Design the rear arm of a racing quadcopter. One shape must serve left and right. The datum is the middle of the frame, x out along the arm, y towards the frame's centre line, which runs at 45° to x.

- Motor at x = 115: M3 screws on 16 and 19 mm circles, and 7.5 mm clear for the shaft end.
- Two M3 screws through the root, at x = 21.6 and 31.5, y = 0.
- A fixed pin, 4.95 mm across, at (11, 11) on the centre line, shared with the opposite arm. Its body is 5.7 mm long, and the arm must be thicker than that. The arm must slide off it sideways.
- Flat plates clamp the root from both faces, out to about x = 38. Keep clear of the first 10 mm behind the frame's middle.

Thrust is 12 N, and a crash can push 100 N sideways at the motor. The arm may weigh 12 g and must not conduct. The router takes no carbon or glass laminate. We make 2,000 a year.

Since one shape serves both sides, the arm is flat and alike from both faces: turn it over and it changes hand. It is routed from 6 mm phenolic laminate, which insulates and is thicker than the pin's body.

The shank tapers from about 12 mm at the plates to 7.4 mm at the neck, following the bending moment. The highest thrust stress, at the outer screw hole, is 12 × 83.5 / 60.6 = 17 MPa. The 100 N side blow gives about 74 MPa in mid-shank, so a harder crash may break it.

The root ends in a straight face 0.05 mm short of the centre line, with a half-round notch 5 mm wide for the pin. The notch is open, so the arm slides off sideways. It takes the swing 23 mm from the outer screw, where the inner screw is only 10 mm away.

Three radial slots, 3.2 mm wide, take both motor circles. The outer edges have 0.5 mm chamfers on both faces.

The model, in CadQuery:

```python
"""Rear arm."""

import math
import cadquery as cq

MOTOR_RADIUS = 115
POST_RADIUS = 31.5
REAR_ANGLE = 45
STACK_PITCH = 30.5  # standard 30.5 x 30.5 M3 flight stack
ARM_T = 6
SCREW_HOLE = 3.2
LEAD_IN = 0.3  # at the mouths of bores
ARM_CHAMFER = 0.5
ARM_BLADE = [
    (88, -23.5, -20, 0),  # neck, outer side
    (107.2, -7.6, 3.5, -20),  # lobe round the inboard slot
    (125.3, -10.3, 1.6, -44),  # short horn
    (128.4, 13.9, 1.7, -120),  # long horn
    (96, 28.8, -25, -520),  # neck, inner side
]
ARM_FLANK_R = 480
ROOT_GAP = 20  # between the front and the rear roots
ROOT_PLAY = 0.1  # between the left and the right roots
ROOT_BUTT, ROOT_CORNER_R, ROOT_LIP_R = 11, 1.2, 0.6  # the face on the centre line, notched for the key
ROOT_CROOK_R, ROOT_CROOK = 2, 11.5  # where the inner flank meets that end
ROOT_HEEL_R, ROOT_HEEL = 2.5, -3.8
SHAFT_HOLE = 7.5
MOTOR_SLOT_W = 3.2  # 2306 motor base: M3 on circles of 16 and 19
MOTOR_SLOT_FROM, MOTOR_SLOT_TO = 8, 9.7
MOTOR_SLOT_ANGLES = (-135, -45, 45)
KEY_NOTCH = 5
KEY_Y = (ROOT_GAP + ROOT_BUTT) / 2


def on_arm(angle, along, across=0):
    """A point of the rear left quarter, given along and across an arm at that angle."""
    a = math.radians(angle)
    return along * math.cos(a) - across * math.sin(a), along * math.sin(a) + across * math.cos(a)


STACK_CORNER = (STACK_PITCH / 2, STACK_PITCH / 2)


def tangent_edge(first, second):
    """Start, middle and end of the edge that touches two corner circles."""
    a, b, ra, rb, radius = cq.Vector(*first[:2]), cq.Vector(*second[:2]), first[2], second[2], first[3]
    span, way = (b - a).Length, (b - a).normalized()
    left = cq.Vector(-way.y, way.x)
    if radius == 0:
        lean = (ra - rb) / span
        out = way * lean - left * math.sqrt(1 - lean**2)
        return a + out * ra, None, b + out * rb
    foot = (span**2 + (radius - ra) ** 2 - (radius - rb) ** 2) / (2 * span)
    centre = a + way * foot + left * math.copysign(math.sqrt((radius - ra) ** 2 - foot**2), radius)
    start, end = a + (a - centre) * (ra / (radius - ra)), b + (b - centre) * (rb / (radius - rb))
    return start, centre + ((start + end) * 0.5 - centre).normalized() * abs(radius), end


def outline(corners):
    """A closed wire of tangent lines and arcs round the corner circles."""
    edges = [tangent_edge(a, b) for a, b in zip(corners, corners[1:] + corners[:1])]
    wire = cq.Workplane("XY").moveTo(edges[-1][2].x, edges[-1][2].y)
    for (x, y, r, _), before, (start, middle, end) in zip(corners, edges[-1:] + edges, edges):
        chord = (start - before[2]).normalized()
        wire = wire.threePointArc(cq.Vector(x, y) + cq.Vector(chord.y, -chord.x) * r, start)
        if middle is None:
            wire = wire.lineTo(end.x, end.y)
        else:
            wire = wire.threePointArc(middle, end)
    return wire.close()


def arm_root_holes(angle):
    """The standoff's screw and the stack's screw, along and across the arm."""
    return [(POST_RADIUS, 0), on_arm(-angle, *STACK_CORNER)]


angle = REAR_ANGLE

a, near, far = math.radians(angle), ROOT_GAP / 2, ROOT_GAP / 2 + ROOT_BUTT
corner_x, lip_x = ROOT_PLAY / 2 + ROOT_CORNER_R, ROOT_PLAY / 2 + ROOT_LIP_R
lip_y = math.sqrt((KEY_NOTCH / 2 + ROOT_LIP_R) ** 2 - lip_x**2)
root = [
    ((far + ROOT_CROOK_R - ROOT_CROOK * math.cos(a)) / math.sin(a), ROOT_CROOK, -ROOT_CROOK_R, 0),
    (*on_arm(-angle, corner_x, far - ROOT_CORNER_R), ROOT_CORNER_R, 0),
    (*on_arm(-angle, lip_x, KEY_Y + lip_y), ROOT_LIP_R, -KEY_NOTCH / 2),
    (*on_arm(-angle, lip_x, KEY_Y - lip_y), ROOT_LIP_R, 0),
    (*on_arm(-angle, corner_x, near + ROOT_CORNER_R), ROOT_CORNER_R, 0),
    ((near + ROOT_HEEL_R - ROOT_HEEL * math.cos(a)) / math.sin(a), ROOT_HEEL, ROOT_HEEL_R, -ARM_FLANK_R),
]
part = outline(root + ARM_BLADE).extrude(ARM_T).faces("|Z").edges().chamfer(ARM_CHAMFER)

# screw holes, the only full circles so far, with a lead-in at both mouths
part = (
    part.faces(">Z")
    .workplane(origin=(0, 0, 0))
    .pushPoints(arm_root_holes(angle))
    .hole(SCREW_HOLE)
    .edges("%CIRCLE")
    .filter(lambda e: e.IsClosed())
    .chamfer(LEAD_IN)
)

# motor mount
slots = [
    cq.Location((0, 0, 0), (0, 0, 1), turn) * cq.Location(((MOTOR_SLOT_FROM + MOTOR_SLOT_TO) / 2, 0, 0))
    for turn in MOTOR_SLOT_ANGLES
]
result = (
    part.faces(">Z")
    .workplane(origin=(MOTOR_RADIUS, 0, 0))
    .hole(SHAFT_HOLE)
    .pushPoints(slots)
    .slot2D(MOTOR_SLOT_TO - MOTOR_SLOT_FROM + MOTOR_SLOT_W, MOTOR_SLOT_W)
    .cutThruAll()
)
```
